- Closes the inner side of a mower's wheel hub, turns with it and carries its inner bearing.
- Datum: the hub's inner face, Z outward along the axle.
- Drum: flange of 122 mm with its face at Z 2, mouth 90.4 mm across, M4 threads on a 53 mm radius every 30 degrees. Every second one is free for this part.
- Fixed shaft of 15 mm, with a 6002 bearing (32 x 9) at Z 0 to 9 and a lip seal 24 x 5 at Z -6 to -1.
- An O-ring 94 x 1.5 seals the flange.
- Clearance inboard: a suspension bracket passes at Z -5 beyond a 20 mm radius, and the axle's clamp begins at Z -20.
- Load: 150 N on the wheel at Z 44. The other bearing sits at Z 79.5.
- Mud, fertiliser and water jets.
- Yearly need: 120,000.

The bearing here takes 150 x 35.5 / 75 = 71 N, so alignment and sealing decide the shape more than strength. Die-cast A380 gives a stiff, thin disc. The seats for bearing and seal are cast undersize and bored in one set-up, so they share an axis.

The web is 3 mm thick. Twelve ribs on the inboard side stiffen it and reach only to Z -3.6, inside the bracket's clearance. A hub in the middle reaches from Z -8 to 9 and holds seal and bearing in line, with the seal on the dirty side.

A 3 mm spigot enters the drum's mouth with 0.15 mm of radial play and centres the cover. Outside it, a groove 1.15 mm deep squeezes the 1.5 mm O-ring by about a quarter, while the flange still closes metal to metal. Six plain holes take the screws. A flat on the rim lets the gate be trimmed. Paint protects the outside, and the seats are masked.

CAD program (build123d, mm):

```python
"""Hub cover."""

import math
from functools import cache
from build123d import *

FLANGE_D = 122
FLANGE_Z = (2, 8.5)
WHEEL_SCREW_R = 53
COVER_BORES = [(31.99, 10, 0), (24, 1, -6)]
COVER_RIBS = 12
CUT = Mode.SUBTRACT


def tan(angle):
    return math.tan(math.radians(angle))


def polar(radius, angle):
    return radius * math.cos(math.radians(angle)), radius * math.sin(math.radians(angle))


def around(radius, count, start=0):
    return [polar(radius, start + 360 * k / count) for k in range(count)]


def rect(x0, x1, y0, y1, r=0):
    return [(x0, y0, r), (x1, y0, r), (x1, y1, r), (x0, y1, r)]


def outline(corners, z=0, grow=0):
    """A closed wire with rounded corners, moved outward by grow."""
    spots = [Vector(c[0], c[1], z) for c in corners]
    hand = math.copysign(1, sum(a.cross(b).Z for a, b in zip(spots, spots[1:] + spots[:1])))
    runs = []
    for k, corner in enumerate(corners):
        u, v = (spots[k] - spots[k - 1]).normalized(), (spots[(k + 1) % len(spots)] - spots[k]).normalized()
        tip = spots[k] + Vector(u.Y + v.Y, -u.X - v.X) * (hand * grow / (1 + u.dot(v)))
        if len(corner) < 3 or not corner[2]:
            runs.append([tip])
            continue
        turn = math.acos(u.dot(v))
        radius = max(corner[2] + grow * math.copysign(1, hand * u.cross(v).Z), 0.2)
        leg = radius * math.tan(turn / 2)
        runs.append([tip - u * leg, tip + (v - u).normalized() * radius * (1 / math.cos(turn / 2) - 1), tip + v * leg])
    edges = []
    for run, following in zip(runs, runs[1:] + runs[:1]):
        edges += [Edge.make_three_point_arc(*run)] if len(run) == 3 else []
        edges.append(Edge.make_line(run[-1], following[0]))
    return Wire(edges)


def sketch(corners, z=0, grow=0):
    return Face(outline(corners, z, grow))


def section(profile):
    """A half section (radius, z) to revolve about Z."""
    return Plane.XZ * sketch(profile)


def ruled(wires):
    """A loft with straight sides; where they are flat, they are true planes."""
    def true(face):
        corners = [Vector(v) for v in face.vertices()]
        if face.geom_type != GeomType.BSPLINE or any(e.geom_type == GeomType.CIRCLE for e in face.edges()):
            return face
        a, b, c, d = corners
        flat = abs((b - a).cross(c - a).normalized().dot(d - a)) < 1e-7
        return Face(Wire.make_polygon([e @ 0 for e in face.outer_wire().order_edges()])) if flat else face

    return Solid(Shell([true(face) for face in Solid.make_loft(wires, ruled=True).faces()]))


def cone(d, z0, z1, draft=1, at=(0, 0)):
    """A round pin or hole, d across at z0, that narrows toward z1."""
    base, length = Plane((at[0], at[1], z0), x_dir=(1, 0, 0), z_dir=(0, 0, z1 - z0)), abs(z1 - z0)
    return Solid.make_cone(d / 2, d / 2 - length * tan(draft), length, base) if draft else Solid.make_cylinder(d / 2, length, base)


def rod(d, z0, z1, at=(0, 0)):
    return cone(d, z0, z1, 0, at)


def block(x0, x1, y0, y1, z0, z1):
    return Solid.make_box(abs(x1 - x0), abs(y1 - y0), abs(z1 - z0), Plane((min(x0, x1), min(y0, y1), min(z0, z1))))


@cache
def cover_casting():
    (big, _, seat), (small, _, floor), face = *COVER_BORES, FLANGE_Z[0]
    with BuildPart() as p:
        revolve(section([(8.3, -8), (15, -8, 1), (16, -3), (24, -1), (FLANGE_D / 2 - 0.2, -1, 1), (FLANGE_D / 2, face), (48.8, face), (48.7, face - 1.15), (46.8, face - 1.15), (46.7, face),
                         (45.05, face), (44.9, face + 3), (42.6, face + 3), (42.4, face), (19.6, face, 1), (19.2, 9), (big / 2 - 0.15, 9), (big / 2 - 0.45, seat),
                         (small / 2 - 0.15, seat), (small / 2 - 0.45, floor), (8.4, floor)]), Axis.Z)
        with PolarLocations(0, COVER_RIBS, 180 / COVER_RIBS):
            add(ruled([outline(rect(14, 47, -1.2, 1.2), -0.5), outline(rect(14, 44, -0.9, 0.9), -3.6)]))
        add([cone(4.7, -1, face, 3, at) for at in around(WHEEL_SCREW_R, 6, 30)], mode=CUT)
        add(block(FLANGE_D / 2 - 0.8, FLANGE_D, -20, 20, -2, face + 1), mode=CUT)  # the flat at which the gate is trimmed
    return p.part


with BuildPart() as p:
    add(cover_casting())
    add([rod(*bore) for bore in COVER_BORES], mode=CUT)

result = p.part
```
